Where each arm of a desk figure meets the body, this piece covers the hole and steadies the arm's root. Its datum is the point on the body's skin where the arm's 2 mm wire comes out square to it. The skin curves with a radius of 34.5 mm up and down and about 67 mm across. A slot of 2.6 x 8 mm runs through the 1.8 mm wall, level, from 1.3 mm left of the wire to 6.7 mm right of it as seen from outside, at both shoulders, and must not show. The body's seam passes 15.7 mm above the wire and has to stay free. Outward, a cuff's 9 mm shoulder bears 4.8 mm from the skin, with a spigot 5 mm across and 4.5 mm long reaching back round the wire. Bending the arm by hand puts up to 0.2 N m on it, and worn arms get changed. 100 a year, indoors.

A broad foot carries the bending best: 0.2 N m over a 15.5 mm radius is only about 13 N at the rim. The seam allows no more than that radius, so the pad is 31 mm across.

It is a shallow cup whose underside is the body's own curved surface, so it sits without rocking. Such a double curve costs nothing extra in sintered PA12, and black powder needs no paint. The cup thins toward its edge and rises to a 10 mm boss in the middle.

A 5.4 mm hole goes right through for the cuff's spigot, with 0.2 mm a side for epoxy. Under the pad a tongue, 2 mm wide and 1.8 mm deep, fills the free end of the slot beside the wire and keeps the pad from turning. Silicone holds it to the body, because it peels when an arm has to be changed.

CAD program (FreeCAD, mm):

```python
"""Shoulder pad. A shallow cup that hugs the shell; its origin lies on the shell's skin."""

import math
import FreeCAD as App
import Part
from FreeCAD import Vector

WALL = 1.8  # of the lower shell, which is the body below its seam
SLIP = 0.3  # play at each side of a sintered fit
SNUG = 0.2  # the same, round a bought wire, lens or bush, or filled with glue
BOWL_R, BOWL_FLAT_R, BOWL_DEPTH = 34.5, 26, 28.5  # the side is one arc, tangent to a flat bottom
BOWL_CENTRE = BOWL_R - BOWL_DEPTH  # of that arc, above the seam
SHOULDER_AHEAD, SHOULDER_DROP = 13, 37
PAD_D, PAD_EDGE, PAD_CONE_D, PAD_CONE_H, PAD_BOSS_D, PAD_BOSS_H, PAD_NECK_D, PAD_H = 31, 1.1, 12, 2.4, 10, 4, 7.5, 4.8
SPIGOT_D = 5
CORE_D = 2
LOOP_R = 2.7


def sin(degrees):
    return math.sin(math.radians(degrees))


def cos(degrees):
    return math.cos(math.radians(degrees))


def facing(origin, bearing, rise):
    """A place whose z points along that bearing and rise, with its x uphill."""
    out = Vector(cos(bearing) * cos(rise), sin(bearing) * cos(rise), sin(rise))
    uphill = Vector(-cos(bearing) * sin(rise), -sin(bearing) * sin(rise), cos(rise))
    return App.Placement(origin, App.Rotation(uphill, out.cross(uphill), out, "ZXY"))


def on_bowl(bearing, drop):
    """A place on the lower shell's skin, z outward; heights count from the seam."""
    r = BOWL_FLAT_R + BOWL_R * cos(drop)
    return facing(Vector(r * cos(bearing), r * sin(bearing), BOWL_CENTRE - BOWL_R * sin(drop)), bearing, -drop)


SIDES = (1, -1)
SHOULDER = {s: on_bowl(-90 + s * (90 - SHOULDER_AHEAD), SHOULDER_DROP) for s in SIDES}


def bowl(inset=0.0):
    """The lower shell as a solid, with its skin moved in by inset."""
    r = BOWL_R - inset
    # the profile lies at -x, which keeps the seam of the revolved face away from the pad
    bottom = Vector(-BOWL_FLAT_R, 0, BOWL_CENTRE - r)
    middle = Vector(-BOWL_FLAT_R - r * cos(45), 0, BOWL_CENTRE - r * sin(45))
    top = Vector(-BOWL_FLAT_R - r, 0, BOWL_CENTRE)
    side = Part.Arc(bottom, middle, top).toShape()
    rest = Part.makePolygon([top, Vector(0, 0, BOWL_CENTRE), Vector(0, 0, BOWL_CENTRE - r), bottom])
    profile = Part.Face(Part.Wire([side] + rest.Edges))
    return profile.revolve(Vector(0, 0, 0), Vector(0, 0, 1), 360)


r, neck = PAD_D / 2, PAD_CONE_D / 2
round_r = BOWL_FLAT_R / cos(SHOULDER_DROP) + BOWL_R  # the shell's curve across the pad
fall = [PAD_CONE_H - PAD_EDGE + c - math.sqrt(c**2 - r**2) for c in (BOWL_R, round_r)]  # from the boss to the rim, up and across
depth = PAD_D / 4

upper = Part.Wire([Part.makeCircle(neck, Vector(0, 0, PAD_CONE_H))])
z = PAD_CONE_H - depth
up, across = [neck + (r - neck) * depth / f for f in fall]
ellipse = Part.Ellipse(Vector(0, across, z), Vector(-up, 0, z), Vector(0, 0, z))  # longer across
lower = Part.Wire([ellipse.toShape()])
pad = Part.makeLoft([upper, lower], True, True)
pad = pad.common(Part.makeCylinder(r, PAD_D, Vector(0, 0, -PAD_D / 2)))

base = Vector(0, 0, PAD_CONE_H)
pad = pad.multiFuse([
    Part.makeCone(neck, PAD_BOSS_D / 2, (PAD_BOSS_H - PAD_CONE_H) / 2, base),
    Part.makeCylinder(PAD_BOSS_D / 2, PAD_BOSS_H - PAD_CONE_H, base),
    Part.makeCylinder(PAD_NECK_D / 2, PAD_H - PAD_CONE_H, base),
]).removeSplitter()

shell = bowl()
shell.Placement = SHOULDER[1].inverse()
pad = pad.cut(shell)

# tongue that fills the shell's slot beside the core
y_min = -2 * LOOP_R - CORE_D / 2
y_max = -SPIGOT_D / 2 - 2 * SLIP
tongue = Part.makeBox(CORE_D, y_max - y_min, WALL + PAD_EDGE, Vector(-CORE_D / 2, y_min, -WALL))
corners = [e for e in tongue.Edges if e.BoundBox.ZLength > 1 and e.CenterOfMass.y < y_min + 0.01]
tongue = tongue.makeFillet(0.5, corners)
pad = pad.fuse(tongue).removeSplitter()

# for the cuff's spigot
pad = pad.cut(Part.makeCylinder(SPIGOT_D / 2 + SNUG, PAD_D, Vector(0, 0, -PAD_D / 2)))

result = pad.removeSplitter()
Part.show(result)
```
